- The moving upright of a parking stand, which carries a 25 kg robot from behind.
- Datum: axis of the clamp knob, 395 mm above the floor, on a fixed post of 20 by 20 mm bar with 6 mm slots.
- Guidance: two M5 T-nuts for a 6 mm slot stand on the post's front face, at the datum and 175 mm above.
- The knob's M5 stud reaches 15 mm past the post's front face.
- Height: the robot's support arm must sit with its axis 387, 367 or 347 mm above the datum, and must not slip.
- Arm: a 20 by 20 mm bar that butts on the front face, held by one M5 screw from behind. Gussets on both sides take M5 bolts 30 and 56 mm below the arm's axis.
- Load: 245 N, 150 mm in front of the slider.
- Five a year.

The T-nuts ask for a slot along the whole length, so I saw the slider from standard 20 by 20 mm slotted bar in 6063. It only needs cross holes, and a 0.5 mm chamfer round the outside of both sawn ends. Left sharp, the lower end would score the post that it presses on, and the upper one could cut a hand. Inside the slots, deburring is enough.

The robot's weight bends it with 245 N × 0.15 m = 37 N m. The section's modulus is about 745 mm³, so the stress is near 50 MPa. The upper nut holds the moment with a pull of at most 37 N m / 0.235 m = 156 N, as the slider's lower end presses on the post 235 mm or more below it.

Friction alone could let the robot creep down. The knob's stud therefore goes on through the slider's core, in one of three 5.5 mm holes at 60, 80 and 100 mm from the lower end. Their 20 mm pitch gives the three heights. Post and slider are both slotted, so the stud is free for 11.6 mm between their cores, and the weight bends it. With the knob loose that is 245 N × 11.6 mm = 2.8 N m, or about 380 MPa in an M5 thread, and a stud of class 5.8 yields at about 400 MPa. That leaves little margin, so the knob must be tight before the robot is set down, for friction to share the load.

The arm's screw hole is at 447 mm, and the gusset holes cross it sideways at 417 and 391 mm. The bar is 495 mm long.

CAD program (CadQuery, mm):

```python
"""Stand slider. z runs up from its lower end, and x forward.

The knob's axis, the brief's datum, lies at z = 60, 80 or 100, by the hole in use.
SLIDER_FROM, SLIDER_TO, KNOB_Z and REST_Z are heights above the floor, with the arm at its highest.
"""

import cadquery as cq

CLEAR = {2: 2.4, 3: 3.4, 4: 4.5, 5: 5.5}
BAR, BAR_CORE, SLOT, SLOT_LIP = 20, 4.2, 6, 1.8
SLIDER_FROM = 335
SLIDER_TO = 830
KNOB_Z = 395
REST_Z = 782
GUSSET_POST = (30, 56)
INDEX_PITCH, INDEX_HOLES = 20, 3  # the clamp knob's stud goes on through the slider's core, so the height can't slip
END_CHAMFER = 0.5  # round the outside of the sawn ends; the slots' edges are only deburred


def bar_section():
    """The corners of the 20 x 20 T-slot section, slot 6."""
    edge, lip = BAR / 2, BAR / 2 - SLOT_LIP
    side = [(edge, 1 - edge), (edge, -SLOT / 2), (lip, -SLOT / 2), (lip, -5.5), (6.8, -5.5), (4.2, -2.9)]
    side += [(u, -v) for u, v in reversed(side)]
    return [(u * c - v * s, u * s + v * c) for c, s in ((1, 0), (0, 1), (-1, 0), (0, -1)) for u, v in side]


def cross_holes(heights, plane):
    """Cutters for M5 clearance holes through the bar, along the plane's normal."""
    return cq.Workplane(plane).pushPoints([(0, z) for z in heights]).circle(CLEAR[5] / 2).extrude(BAR, both=True)


def stand_bar(length, along_x, along_y):
    return (
        cq.Workplane("XY")
        .polyline(bar_section())
        .close()
        .extrude(length)
        .faces(">Z")
        .workplane(origin=(0, 0, 0))
        .hole(BAR_CORE)
        .cut(cross_holes(along_x, "YZ"))
        .cut(cross_holes(along_y, "XZ"))
    )


index = [KNOB_Z - SLIDER_FROM + k * INDEX_PITCH for k in range(INDEX_HOLES)]

slider = stand_bar(
    SLIDER_TO - SLIDER_FROM,
    index + [REST_Z - SLIDER_FROM],
    [REST_Z - SLIDER_FROM - z for z in GUSSET_POST],
)
slider = (
    slider.faces("<Z or >Z")
    .edges()
    .filter(lambda e: max(abs(e.Center().x), abs(e.Center().y)) > BAR / 2 - 0.6)  # leaves out the edges in the slots
    .chamfer(END_CHAMFER)
)

result = slider
```
